Under a stacker's steering handle, an upright spindle turns 90° each way in a fixed housing. Heights are from the housing's underside.

- Two 6007 bearings (35 x 62 x 14 mm) sit at 0 to 14 and 114 to 128 mm.
- A friction washer, 42.5 mm inside and 61.5 mm outside, is pushed up by a 300 N spring. Its top face must bear on the spindle at 134 mm.
- The handle's boss sits at 146 mm, with a 30 mm centring bore 5 mm deep and four M8 screws on a 52 mm circle, which reach 10 mm below its seat.
- An angle sensor's hub, 25 mm bore, clamps on from -44 to -12 mm.
- Two cables, 6 and 3 mm thick, must pass from the handle to below without being wound round anything.

Someone may push the handle with 400 N, 641 mm up. Indoor use, 150 a year.

The cables go down the axis, where turning only twists them, so the spindle is hollow. A 14 mm bore takes both side by side. On sharp edges at its two ends the twisting cables would chafe, so both are rounded to a 2 mm radius.

The push bends it most at the upper bearing: 400 N x 520 mm is 208 N m. A 35 mm shaft with that bore has 4.1 cm³, so 51 MPa, which C45 carries easily.

Both bearing seats are turned in one chucking, so they run true to each other. Above the upper bearing a 42 mm shoulder rests on its inner ring and centres the friction washer. A 70 mm flange, 12 mm thick, gives the washer its face below and the boss its seat above. The four M8 threads go through it, and a low 30 mm spigot centres the boss. The threads come out in the face that the washer rubs on, and sharp edges there would scrape it, so their lower ends are countersunk to 9 mm and left free of burrs.

The spring lifts the spindle with 300 N, so a circlip groove lies just under the lower bearing. Below that the shaft steps to 25 mm for the sensor. The finish is zinc.

The model, in OpenSCAD:

```openscad
// Tiller spindle. z = 0 is the housing's underside; the tiller's cable runs down its bore.

$fn = 96;
eps = 0.01;

SHELF_Z = 760;
SHELF_T = 10;
HOUSING_Z = SHELF_Z + SHELF_T;
TILLER_BEARING = [35, 62, 14];
SPINDLE_BORE = 14;
SPINDLE_END = [25, 726];
SPINDLE_FLANGE = [70, 904];
SPINDLE_PCD = 52;
WAVE = [52, 61, 0.7, 2];
FRICTION_WASHER = [42.5, 61.5, 4];
BEARING_TOP = SPINDLE_FLANGE[1] - FRICTION_WASHER[2] - WAVE[3];
BOSS_SEAT = 916;
// rounds the bore's ends for the cables; countersinks the threads, free of burrs, for the washer
MOUTH_R = 2;
THREAD_SINK = 9;

top = BOSS_SEAT - HOUSING_Z;
flange_z = SPINDLE_FLANGE[1] - HOUSING_Z;
low = SPINDLE_END[1] - HOUSING_Z;
shaft = TILLER_BEARING[0] / 2;
end = SPINDLE_END[0] / 2 - 0.02;
inside = SPINDLE_BORE / 2;
shoulder = BEARING_TOP - HOUSING_Z;

// Points of a quarter circle, anticlockwise from the start angle.
function quarter(centre, radius, start, steps = $fn / 4) =
    [for (k = [0 : steps]) centre + radius * [cos(start + 90 * k / steps), sin(start + 90 * k / steps)]];

// Corners of a DIN 471 groove, in rising order.
function circlip_groove(diameter, groove, start, width) = [
    [diameter / 2, start],
    [groove / 2, start],
    [groove / 2, start + width],
    [diameter / 2, start + width]
];

module bolt_circle(diameter, count, start = 0) {
    for (k = [0 : count - 1])
        rotate([0, 0, start + 360 * k / count])
            translate([diameter / 2, 0, 0])
                children();
}

module body() {
    rotate_extrude()
        polygon(concat(
            quarter([inside + MOUTH_R, low + MOUTH_R], MOUTH_R, 180),
            [[end - 1, low], [end, low + 1], [end, -7], [shaft - 1, -7], [shaft, -6]],
            circlip_groove(TILLER_BEARING[0], 33, -1.6, 1.6),
            [
                [shaft, shoulder], [21, shoulder], [21, flange_z],
                [SPINDLE_FLANGE[0] / 2, flange_z], [SPINDLE_FLANGE[0] / 2, top],
                [14.97, top], [14.97, top + 3], [14, top + 4]
            ],
            quarter([inside + MOUTH_R, top + 4 - MOUTH_R], MOUTH_R, 90)
        ));
}

module threaded_hole() {
    translate([0, 0, flange_z - eps]) {
        cylinder(d = 8, h = top - flange_z + 2 * eps);
        cylinder(r1 = THREAD_SINK / 2 + eps, r2 = 0, h = THREAD_SINK / 2 + eps);
    }
}

difference() {
    body();
    bolt_circle(SPINDLE_PCD, 4, 45) threaded_hole();
}
```
